When a robot's swivel axis runs away, this piece pushes a loose steel ring round until the ring meets a buffer.

- It sits on a flat seat, 100 x 46 mm, on the turning gear case, 237 mm from the vertical swivel axis. Datum: the seat's centre; x is tangential, y up.
- The seat has M12 threads, 26 mm deep, at x = ±13, and hardened 16 mm pins at x = ±37 that stand out by at most 25 mm.
- The ring lies between y = -27.5 and -42.5, with its rim at radius 234. Its tab reaches further out, and is shaped to meet flat flanks at x = ±30.
- Peak push on either flank: 112 kN (28 kN m at 250 mm), in a rare crash.
- Fixed buffers begin at radius 270; nothing may reach them.
- Indoors, dusty. 100 a year.

A push of 112 kN sits about 33 mm below the pins, so the piece is a flat T: a head on the seat and a finger down past the ring's rim. It is laser-cut from 25 mm S355, then drilled, counterbored and reamed, and zinc-plated.

The finger is 60 mm wide to suit the tab and ends at y = -42. Above its rounded corner it bears flat on 11.5 mm of the ring: 112 kN / (25 x 11.5) = 390 MPa. That is a little over yield, so a crash may dent the flank. Bending at its root is only 112 kN x 10.3 mm / 15,000 mm³ = 77 MPa.

The pins take the blow. Each carries 56 kN sideways and 50 kN from the tipping moment, together 75 kN. Their holes are reamed right through, so the full 25 mm bears. The two M12 screws only hold the dog on. Their heads are sunk 13 mm, and the outer corners pass at radius 267, inside the buffers.

The model, in build123d:

```python
"""Stop dog."""

import math
from dataclasses import dataclass
from build123d import *

CLEARANCE = {3: 3.4, 4: 4.5, 5: 5.5, 6: 6.6, 8: 9, 10: 11, 12: 13.5, 16: 17.5, 20: 22}
COUNTERBORE = {3: 6.5, 4: 8, 5: 10, 6: 11, 8: 15, 10: 18, 12: 20, 16: 26, 20: 33}
DRILL_POINT = 140
LEAD_IN = 0.6
CIRCLIPS = {12: (11.5, 1, 3.3), 16: (15.2, 1, 3.7), 20: (19, 1.2, 4), 40: (37.5, 1.75, 6), 60: (57, 2, 7.4)}  # DIN 471: groove, thickness and lug
SHEAR_PIN = (16, 45)
HERE = Location()
UNDER = Rot(180, 0, 0)


@dataclass(frozen=True)
class Holes:
    """Like holes in the face at height z of a frame; side is the way that the face looks."""
    frame: Location
    z: float
    side: int
    spots: list
    d: float
    depth: float
    pitch: float = 0
    blind: bool = False
    reamed: bool = False
    sink_d: float = 0
    sink: float = 0
    spare: float = 0  # how far the drill goes past the reamer
    point: float = DRILL_POINT

    @property
    def core(self):
        return round(self.d - self.pitch + 0.01, 1) if self.pitch else self.d - (0.5 if self.d > 13 else 0.2) * self.reamed

    @property
    def drilled(self):
        return self.depth + self.blind * (math.ceil(3 * self.pitch) + self.spare)

    def mouths(self, sunk=0):
        return [self.frame * Pos(u, v, self.z - self.side * sunk) * (HERE if self.side > 0 else UNDER) for u, v in self.spots]

    def threads(self):
        return [{"male": False, "d": self.d, "pitch": self.pitch, "from": a.position, "to": b.position}
                for a, b in zip(self.mouths(), self.mouths(self.depth))]


def clear(frame, z, side, spots, m, depth, sink=0):
    return Holes(frame, z, side, spots, CLEARANCE[m], depth, sink_d=COUNTERBORE[m] * bool(sink), sink=sink)


def reamed(frame, z, side, spots, d, depth, blind=True, spare=1):
    return Holes(frame, z, side, spots, d, depth, blind=blind, reamed=True, spare=spare)


@dataclass(frozen=True)
class Seat:
    """A round machined face or bore, open from its floor at z toward side. core is the hole that is there before; a fit has a lead-in."""
    frame: Location
    z: float
    side: int
    d: float
    high: float
    core: float = 0
    fit: bool = False

    @property
    def floor(self):
        return self.frame * Pos(0, 0, self.z) * (HERE if self.side > 0 else UNDER)


@dataclass(frozen=True)
class Flat:
    """A machined flat over the rectangle from low to high, open from z toward side."""
    frame: Location
    z: float
    side: int
    low: tuple
    high: tuple
    stock: float


@dataclass(frozen=True)
class Slot:
    """A milled slot of width d along x of a frame, from the centre first to the centre last; it is open from z upward."""
    frame: Location
    z: float
    d: float
    first: float
    last: float
    high: float

    def outline(self, inset=0):
        r = self.d / 2 - inset
        return rounded_box(self.first - r, -r, self.last + r, r, r)


@dataclass(frozen=True)
class Clip:
    """A DIN 471 circlip on a shaft of diameter d; its groove runs from z toward the shaft's end."""
    d: float
    z: float

    @property
    def root(self):
        return CIRCLIPS[self.d][0]

    @property
    def width(self):
        return CIRCLIPS[self.d][1] + 0.1


DOG_T = 25
DOG_HEAD = (100, 46)
DOG_FINGER = (60, 42)
DOG_SCREWS = [(-13, 0), (13, 0)]
DOG_PINS = [(-37, 0), (37, 0)]


def outline(points):
    """A flat face through corners (x, y), or (x, y, radius) where they are rounded."""
    stops = []
    for before, here, after in zip(points[-1:] + points[:-1], points, points[1:] + points[:1]):
        p = Vector(*here[:2])
        if len(here) > 2 and here[2]:
            u, v = (Vector(*before[:2]) - p).normalized(), (Vector(*after[:2]) - p).normalized()
            half = math.radians(u.get_angle(v)) / 2
            leg = here[2] / math.tan(half)
            stops.append((p + u * leg, p + (u + v).normalized() * (here[2] / math.sin(half) - here[2]), p + v * leg))
        else:
            stops.append((p,))
    edges = []
    for stop, following in zip(stops, stops[1:] + stops[:1]):
        if len(stop) > 1:
            edges.append(Edge.make_three_point_arc(*stop))
        if (following[0] - stop[-1]).length > 1e-6:
            edges.append(Edge.make_line(stop[-1], following[0]))
    face = Face(Wire(edges))
    return face if face.normal_at().Z > 0 else -face


def rounded_box(x0, y0, x1, y1, r):
    return outline([(x0, y0, r), (x1, y0, r), (x1, y1, r), (x0, y1, r)])


def half_section(points):
    """The sketch of a turned shape, from corners (radius, z)."""
    return Plane.XZ * outline(points)


def turned(points):
    return Solid.revolve(half_section(points), 360, Axis.Z)


def tube_section(d, bore, z0, z1):
    return half_section([(bore / 2, z0), (d / 2, z0), (d / 2, z1), (bore / 2, z1)])


def machine(*features):
    """Cuts flats, slots, seats, grooves and holes from the piece that is being built."""
    for f in features:
        if isinstance(f, Flat):
            tools = [f.frame * Pos(*f.low, f.z - f.stock * (f.side < 0)) * Solid.make_box(f.high[0] - f.low[0], f.high[1] - f.low[1], f.stock)]
        elif isinstance(f, Slot):
            tools = [f.frame * Pos(0, 0, f.z) * Solid.extrude(f.outline(), (0, 0, f.high))]
        elif isinstance(f, Clip):
            tools = [Solid.revolve(tube_section(f.d + 1, f.root, f.z, f.z + f.width), 360, Axis.Z)]
        elif isinstance(f, Seat):
            r, lead = f.d / 2, LEAD_IN * f.fit
            tools = [f.floor * turned([(0, 0), (r, 0), (r, f.high - lead), *[(r + lead, f.high)] * f.fit, (0, f.high)])]
        else:
            r, core = f.d / 2, f.core / 2
            mouth = [(f.sink_d / 2, 0), (f.sink_d / 2, -f.sink), (r, -f.sink)] if f.sink else [(r, 0)]
            point = f.drilled + core / math.tan(math.radians(f.point / 2))
            end = [*[(core, -f.depth), (core, -f.drilled)] * (core < r), (0, -point)] if f.blind else [(0, -f.depth)]
            tool = turned([(0, 0), *mouth, (r, -f.depth), *end])
            tools = [place * tool for place in f.mouths()]
        add(tools, mode=Mode.SUBTRACT)


def dog_outline():
    """A head that lies on the turning gear case, and a finger that reaches down past the stop ring's rim."""
    (wide, high), (finger, reach) = DOG_HEAD, DOG_FINGER
    right = [(finger / 2, -reach, 3), (finger / 2, -high / 2, 3), (wide / 2, -high / 2, 4), (wide / 2, high / 2, 4)]
    return outline(right + [(-x, y, r) for x, y, r in right[::-1]])


DOG_HOLES = [clear(HERE, DOG_T, 1, DOG_SCREWS, 12, DOG_T, 13), reamed(HERE, DOG_T, 1, DOG_PINS, SHEAR_PIN[0], DOG_T, blind=False)]


def make_flat(face, t, *holes):
    """A piece that is cut from sheet or plate, and drilled."""
    with BuildPart() as part:
        extrude(face, t, dir=(0, 0, 1))
        machine(*holes)
    return part.part


result = make_flat(dog_outline(), DOG_T, *DOG_HOLES)
```
